Inside a small case on a therapy glove's cuff, one air supply has to be shared among five tubes at up to 1.3 bar, without leaks. Take the tubes' common height and the middle of the case's width as datum. Ahead, four tubes of 4 mm bore leave at 9.5 and 28.5 mm to each side. Behind, one more of 4 mm bore leaves at +13 mm, and the supply hose of 5 mm bore arrives at -25 mm, where users tug on it. The case is 71 mm wide inside, with 6.3 mm below the datum and 5.7 mm above it. A screw post of 4.8 mm diameter stands 9.5 mm behind the part's centre line in the middle, and two more 12 mm ahead of it at 19 mm to each side. The rear wall is 13.9 mm from that line. Two ribs on the case's floor, 19 mm to each side, carry the part 4 mm below the datum, in notches 8.2 mm wide and 2 mm deep that take the hose's pull. 20,000 a year.

A closed channel 66 mm long with six side openings can't be cored in one piece, so I mould an open trough in ABS, to be closed by a welded lid. It is 8 mm wide and 8 mm high, with walls and floor of 1.3 mm, which leaves room above for the lid.

All six barbs lie at one height, so the mould parts through their axes, and a slide on each long side cores the bores. The 4 mm tubes get one crest of 4.8 mm and a bore of 2.1 mm. The hose, which gets tugged, has two crests of 5.8 mm, and a 3.3 mm stem that leaves room for a tie. Its barb is 9.7 mm long and ends 13.7 mm behind the centre line, just inside the case's wall.

The barbs pass beside the screw posts. Outer and inner walls have 1° of draft, and the corners are rounded to 2.2 mm outside.

The model, in build123d:

```python
"""Distributor. A trough with one inlet and five outlets; z = 0 is the height of their axes."""

from build123d import *

DRAFT = 1
TUBE_BORE = 4
HOSE_BORE = 5
BARB_CRESTS = {TUBE_BORE: 1, HOSE_BORE: 2}
BARB_STEM = 3.3
BARB_RAMP = 3.2
BARB_GRIP = 0.4  # of the crest, a side, over the tube's bore
AIRWAY = 2.4
VALVE_PITCH = 19
FINGER_PORTS = [(1.5 - k) * VALVE_PITCH for k in range(4)]
THUMB_PORT = 13
HOSE_PORT = -25
GALLERY_SIZE = 8
GALLERY_LENGTH = 66
GALLERY_WALL = 1.3


def barb_length(bore):
    return BARB_STEM + BARB_CRESTS[bore] * BARB_RAMP


def barb_outline(bore):
    """(x, r) of a barb for a tube of that bore, from its root to its tip; each crest has a square edge behind it."""
    stem, crest = bore / 2 + 0.1, bore / 2 + BARB_GRIP
    edges = [(BARB_STEM + k * BARB_RAMP, r) for k in range(BARB_CRESTS[bore]) for r in (stem, crest)]
    return [(0, stem), *edges, (barb_length(bore), bore / 2 - 0.1)]


def barb(bore, root=1):
    """A solid barb along x from x = 0, with a root that reaches back into what carries it."""
    outline = barb_outline(bore)
    with BuildPart() as part:
        with BuildSketch():
            with BuildLine():
                Polyline((-root, 0), (-root, outline[0][1]), *outline[1:], (barb_length(bore), 0), close=True)
            make_face()
        revolve(axis=Axis.X)
    return part.part


def airway(length, d=AIRWAY):
    """A bore along x from x = 0, opening out by the draft of its core pin."""
    with BuildPart() as pin:
        with BuildSketch(Plane.YZ):
            Circle(d / 2)
        extrude(amount=length, taper=-0.6)
    return pin.part


def gallery_ports():
    """The distributor's barbs: the frame at the root of each, and the bore of its tube."""
    front = [(Pos(GALLERY_SIZE / 2, y), TUBE_BORE) for y in FINGER_PORTS]
    return front + [(Pos(-GALLERY_SIZE / 2, y) * Rot(0, 0, 180), bore) for y, bore in ((THUMB_PORT, TUBE_BORE), (HOSE_PORT, HOSE_BORE))]


def gallery_outline(inset, z):
    with BuildSketch(Plane.XY.offset(z)) as outline:
        RectangleRounded(GALLERY_SIZE - 2 * inset, GALLERY_LENGTH - 2 * inset, 2.2 - inset)
    return outline.sketch


def gallery_room():
    with BuildPart() as room:
        extrude(gallery_outline(GALLERY_WALL, GALLERY_SIZE / 2), amount=GALLERY_WALL - GALLERY_SIZE, taper=DRAFT)
    return room.part


def gallery_bore(frame, bore, past=0):
    """The way from the trough out through one of its barbs."""
    return frame * Pos(-GALLERY_WALL - 0.5, 0) * airway(GALLERY_WALL + 0.5 + barb_length(bore) + past, bore / 2 + 0.1)


with BuildPart() as trough:
    extrude(gallery_outline(0, 0), amount=GALLERY_SIZE / 2, both=True, taper=DRAFT)
    for frame, bore in gallery_ports():
        add(frame * barb(bore))
    add(gallery_room(), mode=Mode.SUBTRACT)
    for frame, bore in gallery_ports():
        add(gallery_bore(frame, bore), mode=Mode.SUBTRACT)

result = trough.part
```
